- Two of these hold the removable carrying handle on a surveying instrument.
- Datum: the top of a cast aluminium boss, heights upward. The boss has an M6 thread 7.5 mm deep, which opens into the dry inside of the instrument.
- The handle's locking plate is 3 mm thick and lies from 1.2 to 4.2 mm. It slides 6.5 mm between a slot 5.3 mm wide and a hole 9.6 mm across.
- In the slot position the plate must be held down. When the instrument hangs, the plate rises, and a recess in its top, 9.3 mm across and 1 mm deep, must drop over this part and block it.
- The handle is set on from above, by feel.
- Load: 200 N upward on the handle; assume that one takes it all.
- Rain outside. 1,600 a year.

It works like a button in a keyhole. The head is 9 mm across: it passes the 9.6 mm hole, can't pass the 5.3 mm slot, and fits the 9.3 mm recess. A 5 mm neck runs in the slot.

The head's underside lies at 4.4 mm, 0.2 mm above the plate, so the plate slides freely. When the instrument hangs, the plate rises 1.2 mm and its recess closes round the head. A 2 mm chamfer on top finds the hole by feel.

A 9 mm collar seats on the boss. Under it a relief 4.5 mm across lets the collar seat squarely. That is the weakest section: 200 N / 15.9 mm² = 13 MPa.

It is turned from stainless 303 bar, which cuts well and stands rain. A 1.5 mm slot across the head drives it. Sealant on the thread keeps water out of the instrument.

CAD program (CadQuery, mm):

```python
"""Handle stud. Heights count from the instrument's underside; the top of the boss, where the collar seats, is at z = 295.5."""

import cadquery as cq

DRIVER_SLOT = (1.5, 1.2)          # width and depth of the slot by which the stud is driven home
YOKE_TOP = 291.5
HANDLE_BOSS = 4
SLIDER_Z = 298.2
SLIDER_T = 3

HANDLE_STUD_NECK, HANDLE_STUD_HEAD, HANDLE_STUD_LOW, HANDLE_STUD_TOP = 5, 9, YOKE_TOP + HANDLE_BOSS - 7, SLIDER_Z + 5.2


def handle_stud_blank():
    seat, neck, head = YOKE_TOP + HANDLE_BOSS, SLIDER_Z - SLIDER_T / 2 - 0.3, SLIDER_Z + SLIDER_T / 2 + 0.2
    return (
        cq.Workplane("XZ")
        .polyline([
            (0, HANDLE_STUD_LOW),
            (6 / 2, HANDLE_STUD_LOW),
            (6 / 2, seat - 1.6),
            (4.5 / 2, seat - 1.6),
            (4.5 / 2, seat),
            (HANDLE_STUD_HEAD / 2, seat),
            (HANDLE_STUD_HEAD / 2, neck),
            (HANDLE_STUD_NECK / 2, neck),
            (HANDLE_STUD_NECK / 2, head),
            (HANDLE_STUD_HEAD / 2, head),
            (HANDLE_STUD_HEAD / 2, HANDLE_STUD_TOP),
            (0, HANDLE_STUD_TOP),
        ])
        .close()
        .revolve(360, (0, 0), (0, 1))
        .faces("<Z").edges().chamfer(0.6)
        .faces(">Z").edges().chamfer(2)
    )


blank = handle_stud_blank()

width, depth = DRIVER_SLOT
slot = cq.Workplane("XY", origin=(0, 0, HANDLE_STUD_TOP)).box(100, width, 2 * depth)

result = blank.cut(slot)
```
